- Softens the end stop of an air cylinder's piston; one pad at each end of the barrel.
- Seat: the flat end of a cap, 79.7 mm in diameter, on which the pad is glued centrally. The front cap has a 6 mm air hole centred 24 mm from the axis; the rear cap has a 24 mm pocket in the middle for a nut, and a 3 mm air hole centred 23.6 mm from the axis. None of these may be covered.
- Striker: a flat piston face of 79.4 mm, arriving at 0.125 m/s in normal use.
- Force at rest against the stop: up to 2,950 N.
- The 12 mm piston rod runs through the middle of the front cap. There, air of up to 0.6 MPa from the 6 mm hole must push the piston off the pad against a pull of up to 2,616 N, the friction of the ropes and sheaves included.
- Not more than 4 mm of the barrel's length is free at each end.
- Dry compressed air with traces of grease, 5 to 40 °C.
- 300 a year.

A flat ring leaves the middle of both caps open, so one pad serves either end. Its inside diameter of 56 mm passes the front cap's air hole by 1 mm, and the rear cap's by more. The outside is 74 mm, which leaves almost 3 mm to the cap's edge, where the rubber can bulge when squeezed.

The ring's area, less its 4 mm gap, is π/4 × (74² − 56²) − 4 × 9 = 1,802 mm², so 2,950 N presses it with 1.6 MPa. NBR bears that, and it stands the grease. At 3 mm thick it stays within the length allowed.

A closed ring fails at the front cap. It seals against the piston, so the incoming air presses directly on only π/4 × (56² − 12²) = 2,350 mm². That gives 1,410 N of the 2,616 N needed. The other 1,206 N press the rubber with 0.66 MPa, more than the air's 0.6 MPa, so the air is kept out from under it and the piston can stay stuck under full load. A gap 4 mm wide is therefore cut right through the ring at one place, so that the air also gets round its outside. In the 80 mm barrel the piston offers the air π/4 × (80² − 12²) = 4,913 mm², of which the cut ring covers 1,802 mm². On the other 3,111 mm² the air pushes with 1,867 N, and the 749 N still lacking press the rubber with only 0.42 MPa. That is less than the air's 0.6 MPa, so the air gets between rubber and piston too, and on the whole area it pushes with 2,948 N. Rubber can cling after a long rest, so the first cut pad must be tried at the front cap under full load.

The shape has no lips or steps, so it is laser-cut from sheet. At 300 pieces a year that needs neither a mould nor a punch.

The model, in CadQuery:

```python
"""Stop pad."""

import cadquery as cq

pad_t = 3
gap_w = 4  # lets the air round the outside of the ring

pad = cq.Workplane("XY").circle(74 / 2).circle(56 / 2).extrude(pad_t)
gap = cq.Workplane("XY").box(40, gap_w, pad_t, centered=(False, True, False))

result = pad.cut(gap)
```
